Needed: the piece that joins a carton gripper's beam to a robot's standard flange. The flange axis is the datum; x runs along the beam.

- Flange above: ISO 9409-1-160-6-M10, with a 100 mm pilot recess, six M10 threads on a 160 mm circle and a 10 mm pin hole at x 80.
- Beam below: 60 mm wide and 70 high. Four M10 screws come up through it at x ±22, y ±15, and 10 mm pin holes lie at x ±62.
- All three pins are pressed into this piece. The one at x 62 is relieved along x where it enters the beam, so that the distance between the beam's two holes may scatter.
- Gripper and carton together weigh 75 kg. A hard stop pushes them sideways with 4.5 kN, 250 mm below.
- The gripper must come off the flange with its beam still attached, and return to the same place.
- Keep it light, since it counts against the payload.
- 300 a year.

The weight limit points to aluminium, and the round flange to turning: a disc 200 mm in diameter and 12 thick, from 6061-T6 bar. A spigot 99.9 mm across and 6 high centres it in the flange.

The six flange holes start 30° off the beam's line. The nearest then lie 40 mm from the centre line, so their screw heads clear the beam's side by 2 mm, and the gripper comes off without being taken apart.

The beam's four threads go through disc and spigot together, 18 mm of metal in place of 12. A hard stop tips the beam about its edge with 1.1 kN m; the two farther screws then pull about 12 kN each, within what M10 bears. One pin hole clocks the disc on the flange. Two more, 124 mm apart, hold the beam in line.

The model, in CadQuery:

```python
"""Hand adapter."""

import cadquery as cq

CLEAR = {3: 3.4, 4: 4.5, 5: 5.5, 6: 6.6, 8: 9, 10: 11, 12: 13.5, 16: 17.5, 20: 22}
LEAD_IN = 0.8
TOOL_R = 80
TOOL_PILOT = 100
ADAPTER = 12
BEAM_SCREWS = [(x, y) for x in (-22, 22) for y in (-15, 15)]
BEAM_DOWELS = [(-62, 0), (62, 0)]

ADAPTER_DOWELS = [(TOOL_R, 0), *BEAM_DOWELS]
ADAPTER_SECTION = [
    (0, 0),
    (99, 0),
    (100, 1),
    (100, ADAPTER - 1),
    (99, ADAPTER),
    (TOOL_PILOT / 2 - 0.05, ADAPTER),
    (TOOL_PILOT / 2 - 0.05, ADAPTER + 6 - LEAD_IN),
    (TOOL_PILOT / 2 - LEAD_IN, ADAPTER + 6),
    (0, ADAPTER + 6),
]

adapter = (
    cq.Workplane("XZ")
    .polyline(ADAPTER_SECTION)
    .close()
    .revolve(360, (0, 0), (0, 1))
    .copyWorkplane(cq.Workplane("XY"))
    .polarArray(TOOL_R, 30, 360, 6)
    .circle(CLEAR[10] / 2)
    .cutBlind(ADAPTER)
    .copyWorkplane(cq.Workplane("XY"))
    .pushPoints(BEAM_SCREWS)
    .circle(10 / 2)
    .cutBlind(ADAPTER + 6)
    .copyWorkplane(cq.Workplane("XY"))
    .pushPoints(ADAPTER_DOWELS)
    .circle(10 / 2)
    .cutBlind(ADAPTER)
)

result = adapter
```
